- Upper half of a small survey boat's watertight body; 120 a year.
- Datum: x aft from 9 mm behind the stem, y from the centreline, z from the ground.
- Hull rim, bonded on: z 142, x −9 to 704, 408 mm wide. A 20 mm high frame, bonded inside the seam, laps both shells by 10 mm.
- Well tube, 63 mm outside: x 260, top at z 188. An 82 mm wide instrument clamp stands level round it.
- Hatch, 250 × 238 mm: centre x 475, seat at z 210. A 194 × 184 mm tray passes through.
- Two 20 mm sockets facing aft: x 628, y ±83, z 183, with 28 mm thick, 80 mm long plugs. A 12 mm vent sits between them.
- At z 203: 20 mm socket (582, 143), 19 mm button (582, −143), 6.35 mm antenna jacks (606, ±122), handles (406, ±147).
- Hatch, handles and clamp use 5 mm inserts, sockets 4 mm ones, all standing through the deck.
- Sun, rain, immersion; 215 N on one handle.

A large shell with several levels, 120 times a year, suits vacuum forming: one raised tool, then a router for the edge and holes. ASA stands sunlight without paint. I use 2.5 mm and leave screw loads to plates bonded behind.

Every level needs draft. The sides lean 6° and the stern notch 5°. The notch's floor at z 163 leaves 6 mm under the plugs, and it opens aft so that they can be pulled.

The clamp stands in a recess 15 mm below the deck. It runs out toward the bow, where the foredeck falls away, so water drains off. The hatch seat is raised 7 mm above the deck, out of standing water, and swells round the screw in the middle of each side. Its 202 × 190 mm opening clears the tray by 4 and 3 mm a side.

Insert holes are 0.3 mm over size, 5.3 and 4.3 mm, so the inserts locate the backing plates as dowels.

The model, in CadQuery:

```python
"""Deck."""

import math
import cadquery as cq

WALL = 2.5
BOW_X, TRANSOM_X, HALF_BEAM, STERN_R = -9, 704, 204, 13
SHEER_TURNS = (52, 17, 21)  # degrees that the bow, side and quarter arcs turn
SHEER_RADII = (85, 800)  # bow and side arc; the quarter arc closes on the beam
SHOULDER_RADII = (69, 690)  # the same arcs at deck height
SHOULDER_RUN = {"bow": 0.3, "side": 0.7, "stern": 1.38}  # inward for each mm of height
SEAM_Z, SEAM_GAP, KNUCKLE_Z, DECK_Z = 142, 0.2, 154, 203  # the rims butt flush over a line of adhesive, which is not faired over
SIDE_DRAFT, DECK_EDGE_R = 6, 8
FOREDECK_X, FOREDECK_R = 355, 1620  # the foredeck falls in one arc from here
RECESS_Z, RECESS_AFT_X, RECESS_W, RECESS_R, RECESS_DRAFT, RECESS_BLEND = 188, 314, 172, 26, 42, 12
NOTCH_X, NOTCH_Z, NOTCH_W, NOTCH_R, NOTCH_DRAFT, NOTCH_BLEND = 630, 163, 280, 14, 5, 5
PLINTH_Z, PLINTH_MARGIN, PLINTH_DRAFT, PLINTH_BLEND, PLINTH_BOSS_R = 210, 2, 35, 4, 12
BOND = 0.1
INSERT_D = 5
DOWEL_PLAY = 0.3
WELL_D = 63
HATCH_X = 475
HATCH_L = 250
HATCH_W = 238
HATCH_R = 25
OPENING_INSET, OPENING_R = 24, 10
SCREW_INSET, CORNER_SCREW = 7.5, (109, 104)
HATCH_SCREWS = [*((sx * CORNER_SCREW[0], sy * CORNER_SCREW[1]) for sx in (-1, 1) for sy in (-1, 1)),
                *((s * (HATCH_L / 2 - SCREW_INSET), 0) for s in (-1, 1)), *((0, s * (HATCH_W / 2 - SCREW_INSET)) for s in (-1, 1))]
HANDLE_X, HANDLE_Y, CAP_OFFSET, CAP_PITCH = 406, 147, 43, 12
HANDLE_SCREWS = [s * CAP_OFFSET + k * CAP_PITCH / 2 for s in (-1, 1) for k in (-1, 1)]
BUTTON_X, BUTTON_Y, BUTTON_HOLE = 582, 143, 19.2
SOCKET_HOLE = 20.5
SOCKET_PITCH = 23
SOCKET_SCREWS = [(sx * SOCKET_PITCH / 2, sy * SOCKET_PITCH / 2) for sx in (-1, 1) for sy in (-1, 1)]
PLUG_Y = 83
PLUG_Z = 183
M3_INSERT_D = 4
VENT_HOLE = 12.2
WHIP_X = 606
WHIP_Y = 122
SMA_HOLE = 6.5
PROFILER_X = 260
CLAMP_SCREWS = [(26, -30), (26, 30), (-6, 36)]  # the forward screw holds the fixed jaw down
sin, cos, tan = (lambda a, f=f: f(math.radians(a)) for f in (math.sin, math.cos, math.tan))


def at(point, way=(0, 0, 1), across=(1, 0, 0)):
    """A place whose z axis points that way."""
    return cq.Location(cq.Plane(origin=point, xDir=across, normal=way))


def slant(run, wall):
    """How far a face with that run moves sideways when it is offset by wall."""
    return wall * math.hypot(1, run)


def plan_arcs(z, nose, radii, half_beam):
    """Five tangent arcs, from the starboard quarter round the bow to the port quarter."""
    heading, x, y, points = 90, nose, 0, []
    for k, turn in enumerate(SHEER_TURNS):
        radius = radii[k] if k < 2 else (half_beam - y) / (1 - cos(turn))
        for _ in range(2):
            after = heading - turn / 2
            x, y, heading = x + radius * (sin(heading) - sin(after)), y + radius * (cos(after) - cos(heading)), after
            points.append((x, y))
    run = [*points[:0:-1], (nose, 0), *((x, -y) for x, y in points[1:])]
    arcs = cq.Workplane("XY", origin=(0, 0, z)).moveTo(*run[0])
    for middle, end in zip(run[1::2], run[2::2]):
        arcs = arcs.threePointArc(middle, end)
    return arcs


def plan(z, nose, radii, half_beam, aft, corner):
    """A closed waterline with a square stern."""
    bulge = corner * (1 - cos(45))
    return (
        plan_arcs(z, nose, radii, half_beam)
        .lineTo(aft - corner, -half_beam)
        .threePointArc((aft - bulge, bulge - half_beam), (aft, corner - half_beam))
        .lineTo(aft, half_beam - corner)
        .threePointArc((aft - bulge, half_beam - bulge), (aft - corner, half_beam))
        .close()
        .val()
    )


def sheer(z, inset):
    """The seam's outline, drawn in by inset."""
    return plan(z, BOW_X + inset, [r - inset for r in SHEER_RADII], HALF_BEAM - inset, TRANSOM_X - inset, max(STERN_R - inset, 4))


def shoulder(z, wall):
    """The leaning shoulder's outline at height z."""
    rise, base = z - KNUCKLE_Z, (KNUCKLE_Z - SEAM_Z) * tan(SIDE_DRAFT)
    bow, side, stern = (base + run * rise + slant(run, wall) for run in SHOULDER_RUN.values())
    radii = [low + (high - low) * rise / (DECK_Z - KNUCKLE_Z) - base - slant(SHOULDER_RUN["bow"], wall) for low, high in zip(SHEER_RADII, SHOULDER_RADII)]
    return plan(z, BOW_X + bow, radii, HALF_BEAM - side, TRANSOM_X - stern, STERN_R - base - wall)


def pad(x0, x1, width, radius, z0, z1, draft, grow):
    """A drafted block with round corners, of those sizes at z0 and grown all round; a positive draft widens it upward."""
    sections = []
    for z in (z0 - max(grow, 0), z1 + min(grow, 0)):
        out = slant(tan(draft), grow) + tan(draft) * (z - z0)
        section = cq.Sketch().rect(x1 - x0 + 2 * out, width + 2 * out).vertices().fillet(radius + out)
        sections.append(section.moved(cq.Location(((x0 + x1) / 2, 0, z))))
    return cq.Workplane("XY").placeSketch(*sections).loft(ruled=True)


def creases(body):
    """The edges at which two faces meet at an angle, but for those on the seam."""
    solid = body.val()

    def is_crease(edge):
        middle = edge.positionAt(0.5)
        if abs(middle.z - SEAM_Z) <= 1.1:
            return False
        faces = edge.ancestors(solid, "Face").Faces()
        return len(faces) == 2 and math.degrees(faces[0].normalAt(middle).getAngle(faces[1].normalAt(middle))) > 4

    return body.edges().filter(is_crease)


def deck_form(wall=0):
    """The solid deck; with wall, the room under it."""
    top = DECK_Z - wall
    sides = cq.Solid.makeLoft([sheer(z, (z - SEAM_Z) * tan(SIDE_DRAFT) + wall) for z in (SEAM_Z - bool(wall), PLINTH_Z)], True)
    shoulders = cq.Solid.makeLoft([shoulder(z, wall) for z in (SEAM_Z - 3, PLINTH_Z + 1)], True)
    reach = FOREDECK_X - BOW_X + 20
    tip = (FOREDECK_X - reach, DECK_Z - FOREDECK_R + math.sqrt((FOREDECK_R - wall) ** 2 - reach ** 2))
    profile = (
        cq.Workplane("XZ", origin=(0, HALF_BEAM + 20, 0))
        .moveTo(TRANSOM_X + 20, 0)
        .lineTo(TRANSOM_X + 20, top)
        .lineTo(FOREDECK_X, top)
        .tangentArcPoint(tip, relative=False)
        .lineTo(tip[0], 0)
        .close()
        .extrude(2 * (HALF_BEAM + 20))
    )
    form = cq.Workplane(obj=sides).intersect(cq.Workplane(obj=shoulders)).intersect(profile)
    form = creases(form).fillet(DECK_EDGE_R - wall)
    # foredeck recess, which runs out toward the bow
    recess = pad(BOW_X - 60, RECESS_AFT_X, RECESS_W, RECESS_R, RECESS_Z, PLINTH_Z, RECESS_DRAFT, wall)
    form = form.cut(recess.edges("<Z").fillet(RECESS_BLEND + wall))
    form = creases(form).fillet(RECESS_BLEND - wall)
    # stern notch for the thruster plugs
    notch = pad(NOTCH_X, TRANSOM_X + 60, NOTCH_W, NOTCH_R, NOTCH_Z, PLINTH_Z, NOTCH_DRAFT, wall)
    form = form.cut(notch.edges("<Z").fillet(NOTCH_BLEND + wall))
    form = creases(form).fillet(NOTCH_BLEND - wall)
    # raised rim under the hatch
    foot = DECK_Z - 2 * WALL
    spread = PLINTH_MARGIN + (PLINTH_Z - foot) * tan(PLINTH_DRAFT)
    rim = pad(HATCH_X - HATCH_L / 2 - spread, HATCH_X + HATCH_L / 2 + spread, HATCH_W + 2 * spread, HATCH_R + spread, foot, PLINTH_Z, -PLINTH_DRAFT, -wall)
    form = form.union(rim.edges(">Z").fillet(PLINTH_BLEND - wall))
    form = creases(form).fillet(PLINTH_BLEND + wall)
    # the rim swells round the hatch screw in the middle of each side; the corner bosses lie within it
    crown = PLINTH_BOSS_R + wall * tan(PLINTH_DRAFT) - slant(tan(PLINTH_DRAFT), wall)
    cone = cq.Solid.makeCone(crown + (PLINTH_Z - foot) * tan(PLINTH_DRAFT), crown, PLINTH_Z - foot, cq.Vector(0, 0, foot - wall))
    boss = cq.Workplane(obj=cone).edges(">Z").fillet(PLINTH_BLEND - wall).val()
    bosses = cq.Workplane("XY", origin=(HATCH_X, 0, 0)).pushPoints(HATCH_SCREWS).eachpoint(lambda place: boss.moved(place), True)
    return form.union(bosses)


def hatch_outline(inset):
    """The hatch's outline, drawn in by inset."""
    radius = max(HATCH_R - inset, OPENING_R + OPENING_INSET - inset if inset > OPENING_R else 0)
    return cq.Sketch().rect(HATCH_L - 2 * inset, HATCH_W - 2 * inset).vertices().fillet(radius)


PLUG_WAY = (cos(NOTCH_DRAFT), 0, sin(NOTCH_DRAFT))
CHARGE_PORT = at((BUTTON_X, BUTTON_Y, DECK_Z))
VENT_PORT = at((NOTCH_X - (PLUG_Z - NOTCH_Z) * tan(NOTCH_DRAFT), 0, PLUG_Z), PLUG_WAY, (0, 1, 0))
PLUG_PORTS = [cq.Location((0, s * PLUG_Y, 0)) * VENT_PORT for s in (-1, 1)]
SOCKETS = [*PLUG_PORTS, CHARGE_PORT]


def deck_holes():
    """Place on the outer face and diameter of each round hole in the deck, but for the well's and the button's."""
    return [*((at((HATCH_X + x, y, PLINTH_Z)), INSERT_D + DOWEL_PLAY) for x, y in HATCH_SCREWS),
            *((at((HANDLE_X + x, s * HANDLE_Y, DECK_Z)), INSERT_D + DOWEL_PLAY) for x in HANDLE_SCREWS for s in (-1, 1)),
            *((at((PROFILER_X + x, y, RECESS_Z)), INSERT_D + DOWEL_PLAY) for x, y in CLAMP_SCREWS),
            *((at((WHIP_X, s * WHIP_Y, DECK_Z)), SMA_HOLE) for s in (-1, 1)),
            *((socket * cq.Location((x, y, 0)), M3_INSERT_D + DOWEL_PLAY) for socket in SOCKETS for x, y in SOCKET_SCREWS),
            *((socket, SOCKET_HOLE) for socket in SOCKETS), (VENT_PORT, VENT_HOLE)]


seam = cq.Workplane("XY", origin=(0, 0, SEAM_Z)).box(3 * TRANSOM_X, 3 * HALF_BEAM, SEAM_GAP)
opening = (
    cq.Workplane("XY", origin=(HATCH_X, 0, PLINTH_Z - 2 * WALL))
    .placeSketch(hatch_outline(OPENING_INSET))
    .extrude(4 * WALL)
)
cut_outs = [(at((PROFILER_X, 0, RECESS_Z)), WELL_D + 2 * BOND), (at((BUTTON_X, -BUTTON_Y, DECK_Z)), BUTTON_HOLE), *deck_holes()]
holes = cq.Workplane("XY").newObject(
    [cq.Solid.makeCylinder(d / 2, 3 * WALL, cq.Vector(0, 0, -2 * WALL)).moved(place) for place, d in cut_outs]
)

deck = deck_form().cut(deck_form(WALL)).cut(seam).cut(opening).cut(holes)

result = deck
```
